This is the visible side of a toy kitten's left hind leg: a shell that closes the leg and holds the outer ends of two pins in the paw.

Take the hip pivot as datum, X forward, Y up, and measure depth outward from the seam with the inner shell. That shell shares your outline: about 48 mm wide at the hip, 100 mm high, with a rounded paw. It has a rebate for a lip 1.3 mm high, 1 to 1.9 mm inside the skin. Three 2.6 mm screws come through it at (4, -56.5), (-10, -30) and (3.8, 8.9) and reach 6 mm past the seam.

The wheel, 16 mm across, turns on a 2 mm pin at (4, -70) and reaches 9.4 mm deep. A pawl hangs on a like pin at (-8, -63) and reaches 3.3 mm. Both pins end at 11.5 mm.

The floor is at Y -78; the leg swings up to ±15°. You may go 20 mm deep. It must survive falls of the 590 g toy from 0.85 m. Quantity: 60,000 a year.

Falls set the wall. The toy lands with 0.59 × 9.81 × 0.85 = 4.9 J, often on a leg, so this shell is 2.5 mm thick, in ABS. It is injection moulded and draws straight off the seam.

No screw may show on this side. The shell therefore has blind bosses, 5.4 mm across with 2.1 mm pilots, and the screws come from the inner shell. The lip stands on this half and keeps the outlines flush.

The two pins end in blind holes in posts that rise from the skin. The posts stop 0.5 mm short of the wheel and 0.2 mm short of the pawl, so they also keep both in place sideways. The pins have 0.1 mm of room at this end and need no clips.

Around the wheel the paw is open below, with at least 0.6 mm of room round the tread, and the opening's edge leans 3° for the mould. Heel and toe curve up so that the sole clears the floor at the ends of the swing. The crease between the toes has its outer flank along the pull.

CAD program (FreeCAD, mm):

```python
"""Hind left outer, about the hip pivot, with the seam on Z = 0. It is drawn as a right leg's shell and mirrored at the end, so that its depth runs toward -Z."""

import math
import FreeCAD as App
import Part
from FreeCAD import Vector


def polar(r, angle):
    return Vector(r * math.cos(math.radians(angle)), r * math.sin(math.radians(angle)), 0)


STOUT = 2.5
DRAFT = 0.6
PLAY = 0.1
LIP_FROM, LIP_TO, LIP_HIGH = 1, 1.9, 1.3  # seam lip, measured in from the skin
SHUT = 3  # lean of an opening's edge where the mould's halves shut on each other
LARGE = dict(pilot=2.1, boss=5.4)
PILOT_DEEP = 20
HIP = Vector(-37, 78, 0)
LEG_LINES = ((-15, 24.5, 11, 23.5), (-25.5, 13.5, 24, 13.5), (-25.5, -8, 24.5, -7), (-23.5, -21.5, 14.5, -23), (-28.5, -36.5, 5.5, -35), (-25, -51, 5.5, -44),
             (-19.5, -65, 7, -49.5), (-12, -73.5, 9.5, -51), (4, -76.5, 13, -51), (18.5, -73, 19, -52), (24, -68.5, 23.5, -58))
LEG_OUTER = (7, 11.5, 12, 12, 12, 13, 15, 16.5, 17, 15.5, 10)
LEG_FULL = (4, 4, 4, 4, 4, 4, 5, 6, 6, 6, 4)
LEG_SCREWS = ((4, -56.5), (-10, -30), (3.8, 8.9))
TOE_AT, TOE_DEEP = Vector(11, -64, 5.5), 1.7
WHEEL_D = 16
TYRE_W = 4
RATCHET_W = 7.8
WHEEL_AT = Vector(4, WHEEL_D / 2 - HIP.y, 1.5)
PAWL_FROM, PAWL_W, AXLE_L, PIN_D = Vector(-12, 7, 0), 3.6, 20, 2


def blend(rows, u):
    """The row at u, 0 to 1, on the cubic B-spline that has these control rows."""
    spans = len(rows) - 3
    knots, k = [0, 0, 0, *range(spans + 1), spans, spans, spans], min(int(u * spans), spans - 1)
    near = list(rows[k:k + 4])
    for level in (1, 2, 3):
        for j in range(3, level - 1, -1):
            f = (u * spans - knots[k + j]) / (knots[k + j + 4 - level] - knots[k + j])
            near[j] = [a + (b - a) * f for a, b in zip(near[j - 1], near[j])]
    return near[3]


def spot(rows, u, t):
    """A point of the skin: the section at u stands on the rung between two lines in XY, and t runs round it."""
    xa, ya, xb, yb, high, full = blend(rows, u)
    f, s = 1 + full / 100 * math.sin(2 * t) ** 2, math.sin(t)
    c = f * math.cos(t) / 2
    return Vector((xa + xb) / 2 + (xa - xb) * c, (ya + yb) / 2 + (ya - yb) * c, high * s * f)


def ladder(rows):
    """A skin's control rows (xa, ya, xb, yb, height, fullness), with each end domed."""
    def pole(r):
        return ((r[0] + r[2]) / 2, (r[1] + r[3]) / 2) * 2 + (0, r[5])
    return [pole(rows[0]), *rows, pole(rows[-1])]


def net(rows, count, around):
    """Rings of points with their outward normals, closer toward the ends. A ring starts on the crown below."""
    fine = [k / 400 for k in range(401) if spot(rows, k / 400, math.pi / 2).z > 0.6]
    rails = [[spot(rows, u, t * math.pi / 2) for t in range(3)] for u in fine]
    run = [0]
    for a, b in zip(rails, rails[1:]):
        run.append(run[-1] + sum((p - q).Length for p, q in zip(a, b)))
    rings, e = [], 1e-4
    turns = [2 * math.pi * (j / around - 0.25) for j in range(around)]
    for k in range(count):
        step = k / (count - 1)
        s = run[-1] * (step - 0.08 * math.sin(2 * math.pi * step))
        i = min(sum(1 for r in run if r <= s) - 1, len(run) - 2)
        u = fine[i] + (fine[i + 1] - fine[i]) * (s - run[i]) / (run[i + 1] - run[i])
        ring = []
        for t in turns:
            out = (spot(rows, u, t + e) - spot(rows, u, t - e)).cross(spot(rows, u + e, t) - spot(rows, u - e, t))
            out.normalize()
            ring.append((spot(rows, u, t), out))
        rings.append(ring)
    return rings


LEG_FORM = ladder([(*r[2:], *r[:2], h, full) for r, h, full in zip(LEG_LINES, LEG_OUTER, LEG_FULL)])
LEG_NET = net(LEG_FORM, 44, 20)


def sections(inset):
    """The net's rings, set in square to the skin; the first and the last are flat."""
    rings = [[point - out * inset for point, out in ring] for ring in LEG_NET]
    quarter = len(rings[0]) // 4
    for ring in (rings[0], rings[-1]):
        base = ring[quarter]
        normal = (ring[quarter] - ring[-quarter]).cross(Vector(0, 0, 1))
        normal.normalize()
        ring[:] = [p - normal * (p - base).dot(normal) for p in ring]
    return rings


def leg_skin(inset=0):
    """The lofted solid, set in by inset. It is closed by flats on the crown that the half shell discards."""
    wires = []
    for ring in sections(inset):
        curve = Part.BSplineCurve()
        curve.interpolate(Points=ring[1:], Parameters=[float(k) for k in range(1, len(ring))])
        wires.append(Part.Wire([curve.toShape(), Part.makeLine(ring[-1], ring[0]), Part.makeLine(ring[0], ring[1])]))
    return Part.makeLoft(wires, True, False, False, 8)


def outline(inset, z):
    """The skin's outline at height z, set in by inset."""
    rings = sections(inset)
    quarter = len(rings[0]) // 4
    a, b = ([Vector(ring[j].x, ring[j].y, z) for ring in rings] for j in (quarter, -quarter))
    curve = Part.BSplineCurve()
    curve.interpolate(Points=a + b[::-1], PeriodicFlag=True)
    whole = curve.toShape()
    stops = [curve.FirstParameter, *(whole.getParameterByLength(whole.Length * k / 9) for k in range(1, 9)), curve.LastParameter]
    return Part.Wire([curve.toShape(p, q) for p, q in zip(stops, stops[1:])])


def band(outer, inner, z0, z1):
    """A ring along the seam, between two insets."""
    a, b = (Part.makeLoft([outline(inset, z) for z in (z0, z1)], True, True) for inset in (outer, inner))
    return a.cut(b)


def lip():
    """The lip that stands on the rim of the half shell."""
    return band(LIP_FROM, LIP_TO, 0, -LIP_HIGH)


def post(at, d, z0, z1, draft=DRAFT):
    """A round post or hole along Z: d across at z0, growing by its draft toward z1."""
    x, y = tuple(at)[:2]
    long = abs(z1 - z0)
    (low, r0), (_, r1) = sorted([(z0, d / 2), (z1, d / 2 + long * math.tan(math.radians(draft)))])
    cone = Part.makeCone(r0, r1, long, Vector(x, y, low))
    # the cone's own seam line faces the sole
    return cone.rotated(Vector(x, y, 0), Vector(0, 0, 1), -90)


def bosses(places, screw, z0):
    """Hollow bosses for tapping screws, from z0 to beyond the skin."""
    return [post(at, screw["boss"], z0, 60).cut(post(at, screw["pilot"], z0, z0 + PILOT_DEEP, -DRAFT)) for at in places]


def toe_crease(body):
    """The crease between two toes. Its outer flank runs along the pull, so that it draws."""
    centre, cuts = TOE_AT, []
    for angle, part in ((100, -0.2), (75, 0.6), (48, 0.95), (20, 1), (-8, 1), (-35, 0.85), (-58, 0.4), (-75, -0.2)):
        out = polar(1, angle)
        inside = Part.makeLine(centre, centre + out * 100).common(body)
        reach = min(r for r in ((v.Point - centre).Length for v in inside.Vertexes) if r > 0.01)
        corners = [centre + out * (reach - TOE_DEEP * part + r) + Vector(0, 0, z) for r, z in ((0, 0), (3.5, -3.2), (3.5, 7), (-0.3, 7))]
        cuts.append(Part.makePolygon(corners + corners[:1]))
    return Part.makeLoft(cuts, True, False, False, 8)


def wheel_well():
    at = WHEEL_AT
    return post(at, WHEEL_D + 1.2, at.z + RATCHET_W / 2 + TYRE_W + 0.5, -2, SHUT)


def leg_shell():
    """The outer shell of a right leg about its pivot."""
    wheel, pawl = WHEEL_AT, WHEEL_AT + PAWL_FROM
    body, room = leg_skin(), leg_skin(STOUT)
    inside = [toe_crease(room), post(wheel, 6.4, wheel.z + RATCHET_W / 2 + TYRE_W + 0.2, 20), post(pawl, 4.6, wheel.z + PAWL_W / 2 + 0.2, 20)]
    inside += bosses(LEG_SCREWS, LARGE, 0)
    shell = body.common(Part.makeBox(200, 200, 60, Vector(-100, -100, 0)))
    shell = shell.cut(toe_crease(body))
    shell = shell.cut(room.cut(inside))
    for at in (wheel, pawl):
        shell = shell.cut(post(at, PIN_D, wheel.z + AXLE_L / 2 + PLAY, wheel.z))
    shell = shell.fuse(lip())
    return shell.cut(wheel_well())


right = leg_shell()

result = right.mirror(Vector(0, 0, 0), Vector(0, 0, 1))
Part.show(result)
```
